- This wall closes the back of a drone's body and carries the battery socket and a status lamp.
- Datum: middle of the lower edge, seen from outside; x to the right, y up.
- Decks: 3 mm thick, at y = 0 and y = 40 mm. Each has two slots for tabs, 13.7 x 2.2 mm with round ends, at x = ±28 mm.
- Room: 94 mm wide, between the arm locks.
- Battery socket: a 26 x 13 mm body, its corners rounded to a 2 mm radius, that comes through from behind, centred at (-25, 19). Its module has two M2.5 threads, 21 mm apart vertically.
- Lamp: sits outside, 32 x 38 mm, centred at (17, 20), with two M2.5 threads 26 mm apart vertically. Its lead, with a plug 6.3 mm wide, goes inward at the centre.
- Use: a hand pushes and pulls the battery plug at every flight. Dry weather.
- Yearly need: 200.

Two decks already hold this wall top and bottom, so it needs no screws of its own. Four tabs, 12 mm wide and 3 mm tall, drop into the deck slots and take the push and pull of the plug. I rout it from 2 mm phenolic laminate, which fits the 2.2 mm slots and insulates around the socket.

A cutter can't leave a sharp corner at a tab's root, so each root has a 2.5 mm round relief, and the edge sits flat on the deck. The panel is 92 mm long, 1 mm short of the arm locks at each end.

The socket's opening is 26.4 x 13.4 mm, 0.2 mm clear all round. Its two 2.9 mm screw holes leave a web of 2.3 mm above and below. The lamp gets the same screw holes and a 9 mm hole, through which its lead passes with the plug on.

The model, in OpenSCAD:

```openscad
// Rear panel.

$fn = 96;

M25_CLEAR = 2.9;
LOWER_T = 3;
UPPER_T = 3;
BODY_GAP = 40;
PANEL_T = 2;
PANEL_W = 92;
TAB_W = 12;
TAB_RELIEF = 2.5;
PANEL_TABS = [-28, 28];
INLET_SCREWS = 21;
MAIN_PLUG = [26, 13];
INLET_Y = -25;
INLET_Z = 19;
BEACON_Y = 17;
BEACON_SCREWS = 26;
BEACON_WIRE_WAY = 9;

eps = 0.01;

// A panel that stands on y = 0, with tabs through the plates below and above.
module tabbed_panel(length, height, tabs, below, above) {
    difference() {
        union() {
            translate([-length / 2, 0])
                square([length, height]);
            for (x = tabs)
                translate([x - TAB_W / 2, -below])
                    square([TAB_W, height + above + below]);
        }
        for (x = tabs, s = [-1, 1], y = [0, height])
            translate([x + s * (TAB_W + TAB_RELIEF) / 2, y])
                circle(d = TAB_RELIEF);  // the cutter's reliefs
    }
}

module side_panel() {
    linear_extrude(PANEL_T)
        tabbed_panel(PANEL_W, BODY_GAP, PANEL_TABS, LOWER_T, UPPER_T);
}

module rounded_rectangle(width, height, r) {
    offset(r = r)
        square([width - 2 * r, height - 2 * r], center = true);
}

module screw_pair(spacing) {
    for (s = [-1, 1])
        translate([0, s * spacing / 2])
            circle(d = M25_CLEAR);
}

difference() {
    side_panel();
    translate([0, 0, -eps])
        linear_extrude(PANEL_T + 2 * eps) {
            translate([INLET_Y, INLET_Z]) {
                rounded_rectangle(MAIN_PLUG[0] + 0.4, MAIN_PLUG[1] + 0.4, 2);
                screw_pair(INLET_SCREWS);
            }
            translate([BEACON_Y, BODY_GAP / 2]) {
                circle(d = BEACON_WIRE_WAY);
                screw_pair(BEACON_SCREWS);
            }
        }
}
```
